The side brush of a floor robot is soft thermoplastic rubber (TPE), with a hub of 28 mm diameter and 8.6 mm height, and it needs a hard middle that the rubber is moulded round and that takes the drive, up to 0.15 N m. From the hub's top face a square plastic shaft of 5.5 mm, with 0.6 mm corners, reaches 5 mm down and narrows to 5.38 mm at its end, a draft of 0.7 degrees a side; its end takes a 2.9 mm thread-forming screw from below, with a 5.5 mm head, and has a gate scar up to 0.6 mm high, 2 mm off the axis toward the middle of a flat. Owners take the brush off to clear hair, so the joint is opened many times; 50,000 a year.

The rubber can't hold a square drive, so the core does. ABS is hard enough: the loose shaft bears on narrow strips beside its round corners. On strips 0.3 mm wide, 2 mm from the middle of each flat, 0.15 N m on a 5 mm deep square presses with 150 / (4 × 2 × 0.3 × 5) = 12.5 MPa, and ABS yields at about 40 MPa. It also stands the heat of having the soft brush moulded over it.

The outside is a 12 mm square with 3 mm corners. The flats carry the torque into the rubber, and the round corners don't cut it. On a plain square only the bond would keep the rubber from being drawn down off it when an owner pulls at the brush. So the core has a round foot, 17 mm across and 1.5 mm thick, and narrows upward from there. The foot stands out 2.5 mm at the flats and 1.3 mm at the corners, a ledge of about 90 mm². A hard pull of 50 N presses on it with 50 / 90 = 0.56 MPa, and soft TPE commonly tears only above 3 MPa. Nothing on the core keeps the rubber from sliding up, so the bond is still needed: the TPE must be a grade made to bond to ABS. The brush's designer is asked for that grade, and for the foot's room in the hub's rubber.

The socket is 5.6 mm wide at its mouth and 5.48 mm at its floor. It narrows as the shaft does, so it stays 0.1 mm wider all the way down, a loose fit that slips on by hand. Below it, 1.6 mm of floor takes the screw's pull, and a 6.4 mm recess, 2 mm deep, takes most of the head. Four pits in the socket's floor clear the scar in any of the shaft's four positions. The mould parts at the core's underside and needs no slides.

CAD program (CadQuery, mm):

```python
"""Brush core. The hard middle of the side brush, which takes the square drive and the screw.
z = 0 is the hub's underside; the shaft enters from the hub's top face, at z = 8.6."""

import cadquery as cq

DRAFT = 0.7
WALL = 2.0
CLEAR = 3.3
HEAD = 6.4
SQUARE = 5.6
BRUSH_HUB_HIGH = 8.6


def centred(wide, high, r):
    return cq.Sketch().rect(wide, high).vertices().fillet(r)


SCAR = 0.6
SHAFT_GATE, GATE_PIT = 2, 1.5  # radius at which a shaft's square end is gated; diameter of the pit that it sits over


def gate_pits(floor):
    """Room for the scar of a shaft's gate in the floor of a square socket, whichever way round the shaft goes in."""
    return (
        cq.Workplane("XY", origin=(0, 0, floor - SCAR))
        .polarArray(SHAFT_GATE, 0, 360, 4)
        .circle(GATE_PIT / 2)
        .extrude(SCAR)
    )


FOOT_D, FOOT_HIGH = 17, 1.5  # the foot that keeps the rubber from being drawn down off the core


def brush_core_blank():
    """It narrows upward from its foot, so that the mould parts at the underside."""
    hub = cq.Workplane("XY").placeSketch(centred(12, 12, 3)).extrude(BRUSH_HUB_HIGH, taper=DRAFT)
    foot = cq.Workplane("XY").circle(FOOT_D / 2).extrude(FOOT_HIGH, taper=DRAFT)
    return hub.union(foot)


socket = (
    cq.Workplane("XY", origin=(0, 0, BRUSH_HUB_HIGH))
    .placeSketch(centred(SQUARE, SQUARE, 0.5))
    .extrude(-5, taper=DRAFT)
)
screw = cq.Workplane("XY", origin=(0, 0, -1)).circle(CLEAR / 2).extrude(10)
head = cq.Workplane("XY", origin=(0, 0, -1)).circle(HEAD / 2).extrude(WALL + 1)

result = (
    brush_core_blank()
    .cut(socket)
    .cut(screw)
    .cut(head)
    .cut(gate_pits(BRUSH_HUB_HIGH - 5))
)
```
